The leg rest of a patient chair hangs from two fixed links at the knee, and each of its tubular rails, 30 mm across, needs an end that hinges there. The link is 35 mm wide with a 12 mm thick tongue, which starts to thicken to 24 mm at 19 mm above the pin, and a bush for a 10 mm pin, on which the rail's axis is centred; between rail and link the leg rest swings by 70°, from 20° off the link's line to square with it. A person on the footrest loads each hinge with 1.6 kN, 1.2 kN of it across the rail, and 400 pieces a year are wanted.

A round fork can be turned from 35 mm bar of 6061. Only the slot and the pin's seat are then cut, before it is welded to the rail. A 24 mm deep socket takes the tube, so the weld does not have to align it. At the socket's mouth, 66 mm from the pin, the bending is 1.2 × 66 = 79 N m, or 42 MPa in the socket's wall alone.

The slot is 13.2 mm wide, which leaves room for coating beside the 12 mm tongue. It ends 20 mm past the pin: with the leg rest level, the link's edge stands 17.5 mm from the pin and clears the floor by 2.5 mm.

A shoulder screw serves as the pin. The near cheek is bored 10 mm, with a flat for the head 13.4 mm from the middle, and the far cheek is threaded M8. The 20 mm shoulder then stops on the far cheek and cannot pinch the link. The end is rounded to the bar's own radius, 17.5 mm about the pin. Beside the slot, 6.6 mm from the middle, the cheeks reach √(17.5² − 6.6²) = 16.2 mm from the pin's axis, so they swing clear of the link's thicker part by 2.8 mm.

CAD program (build123d, mm):

```python
"""Knee fork. z down the leg rest from the knee pin, which lies along y with its head at +y."""

import math
from build123d import *

FORK_D, FORK_L, FORK_FLAT, FORK_SLOT, FORK_SOCKET = 35, 66, 13.4, (13.2, 20), 24
REST_RAIL = (30, 3)
STRUT_PIN = 10


def rounded_path(corners, closed=True):
    """Lines through corners (x, y, radius), each corner rounded."""
    points, stops = [Vector(c[0], c[1]) for c in corners], []
    for k, (p, corner) in enumerate(zip(points, corners)):
        r = corner[2] if len(corner) > 2 and (closed or 0 < k < len(points) - 1) else 0
        if not r:
            stops.append([p])
            continue
        a, b = (points[k - 1] - p).normalized(), (points[(k + 1) % len(points)] - p).normalized()
        half = math.acos(a.dot(b)) / 2
        stops.append([p + a * (r / math.tan(half)), p + (a + b).normalized() * (r / math.sin(half) - r), p + b * (r / math.tan(half))])
    edges = []
    for here, after in zip(stops, stops[1:] + stops[:1] * closed):
        edges += [Edge.make_three_point_arc(*here)] if len(here) == 3 else []
        edges += [Edge.make_line(here[-1], after[0])] if (after[0] - here[-1]).length > 1e-6 else []
    return Wire(edges)


def outline(corners):
    face = Face(rounded_path(corners))
    return face if face.normal_at().Z > 0 else -face


def half_section(corners):
    """The (r, z) profile of a round piece, to be revolved about z."""
    return Plane.XZ * outline(corners)


def facing(at, way):
    """A place whose z looks along way."""
    return Plane(at, z_dir=way).location


def knee_fork_blank():
    r, socket = FORK_D / 2, REST_RAIL[0] / 2 + 0.1
    with BuildPart() as blank:
        revolve(half_section([(0, -r), (r, -r, r), (r, FORK_L - 0.5), (r - 0.5, FORK_L), (socket + 0.5, FORK_L), (socket, FORK_L - 0.5), (socket, FORK_L - FORK_SOCKET), (0, FORK_L - FORK_SOCKET)]), Axis.Z)
    return blank.part


with BuildPart() as fork:
    add(knee_fork_blank())
    with Locations((0, 0, FORK_SLOT[1])):
        Box(2 * FORK_D, FORK_SLOT[0], 2 * FORK_D, align=(Align.CENTER, Align.CENTER, Align.MAX), mode=Mode.SUBTRACT)
    with Locations(facing((0, FORK_FLAT, 0), (0, 1, 0))):
        Cylinder(10, 10, align=(Align.CENTER, Align.CENTER, Align.MIN), mode=Mode.SUBTRACT)
        Cylinder(STRUT_PIN / 2, FORK_D / 2 + 4, mode=Mode.SUBTRACT)
        Cylinder(4, 3 * FORK_D, mode=Mode.SUBTRACT)

result = fork.part
```
